We need 200,000 a year of a small bearing that holds a wire clip to the end wall of a steel lunch box. The wall is flat 0.5 mm 304 stainless and must not be pierced, since food liquid stands behind it.

The clip's middle bar is 2.4 mm wire, straight for 18 mm before it bends away into legs whose inner faces are 21.6 mm apart. Its axis lies 13.7 mm below the rim's crest and 1.35 mm off the wall, and it must turn freely through 159 degrees. The rim's curl overhangs the wall by 2 mm and ends 2.5 mm below the crest. A lid skirt comes down 2.4 mm off the wall, to 7 mm below the crest. The clip pulls with up to 130 N, upward and half as much inward. Dishwasher use.

The wall itself can be half of the bearing. A strap with a half-round knuckle traps the bar against it, so there is no pin and no hole. The knuckle's bore is 2.7 mm, which gives the wire 0.3 mm of play.

The strap is 304 strip, 0.8 mm thick, so the lid's skirt passes over the upper pad with 1.6 mm to spare. It is 17 mm wide, to stay on the bar's straight length, and 20 mm high, which leaves a flat pad of 7 mm above and below the knuckle. The bends into the pads have an inside radius of one thickness.

Dimples on a 12.5 mm square push four weld projections 0.25 mm out toward the wall. They melt flat in one shot. Of the 130 N, 116 N acts upward, or 29 N a weld, and the rest presses toward the wall. Blanking, forming and tumbling finish it, with R2 corners for the fingers.

The model, in OpenSCAD:

```openscad
// Bracket.

$fn = 96;

STRAP = 0.8;
STRAP_WIDTH = 17;
STRAP_HEIGHT = 20;
STRAP_CORNER = 2;
WELD_PITCH = 12.5;  // dimples that push weld projections out toward the wall
WELD_D = 2;
WELD_DENT = 0.25;
WIRE = 2.4;
BORE = WIRE + 0.3;  // in the knuckle
eps = 0.01;

// Points from angle a up to, but without, angle b.
function arc(centre, r, a, b, steps = $fn / 2) =
    [for (i = [0 : steps - 1])
        let (t = a + (b - a) * i / steps)
        centre + r * [cos(t), sin(t)]];

function reverse(points) = [for (i = [len(points) - 1 : -1 : 0]) points[i]];

module dimple() {
    rotate_extrude()
        polygon([
            [0, -WELD_DENT],
            [WELD_D / 4, -WELD_DENT],
            [WELD_D / 2, 0],
            [WELD_D / 2, eps],
            [0, eps]
        ]);
}

module dimples() {
    for (x = [-1, 1], y = [-1, 1])
        translate([x * WELD_PITCH / 2, y * WELD_PITCH / 2, 0])
            dimple();
}

// Lies on the wall at z = 0, with the knuckle along y; the weld projections are drawn as pressed, and melt flat.
module strap(length, width) {
    root_r = 2 * STRAP;
    rise = acos((root_r - BORE / 2) / (root_r + BORE / 2));
    root_x = (root_r + BORE / 2) * sin(rise);
    end_x = length / 2 + eps;

    // The strap's face at height h, from the right root over the knuckle to the left root.
    function face(h) = concat(
        arc([root_x, root_r], root_r - h, 270, 270 - rise),
        arc([0, BORE / 2], BORE / 2 + h, 90 - rise, 90 + rise),
        arc([-root_x, root_r], root_r - h, rise - 90, -90),
        [[-root_x, h]]
    );

    module strip() {
        rotate([90, 0, 0])
            linear_extrude(width + 2 * eps, center = true)
                polygon(concat(
                    [[end_x, 0]],
                    face(0),
                    [[-end_x, 0], [-end_x, STRAP]],
                    reverse(face(STRAP)),
                    [[end_x, STRAP]]
                ));
    }

    module outline() {
        translate([0, 0, -eps])
            linear_extrude(BORE + STRAP + 2 * eps)
                offset(r = STRAP_CORNER)
                    offset(delta = -STRAP_CORNER)
                        square([length, width], center = true);
    }

    difference() {
        union() {
            intersection() {
                strip();
                outline();
            }
            dimples();
        }
        translate([0, 0, STRAP])
            dimples();
    }
}

strap(STRAP_HEIGHT, STRAP_WIDTH);
```
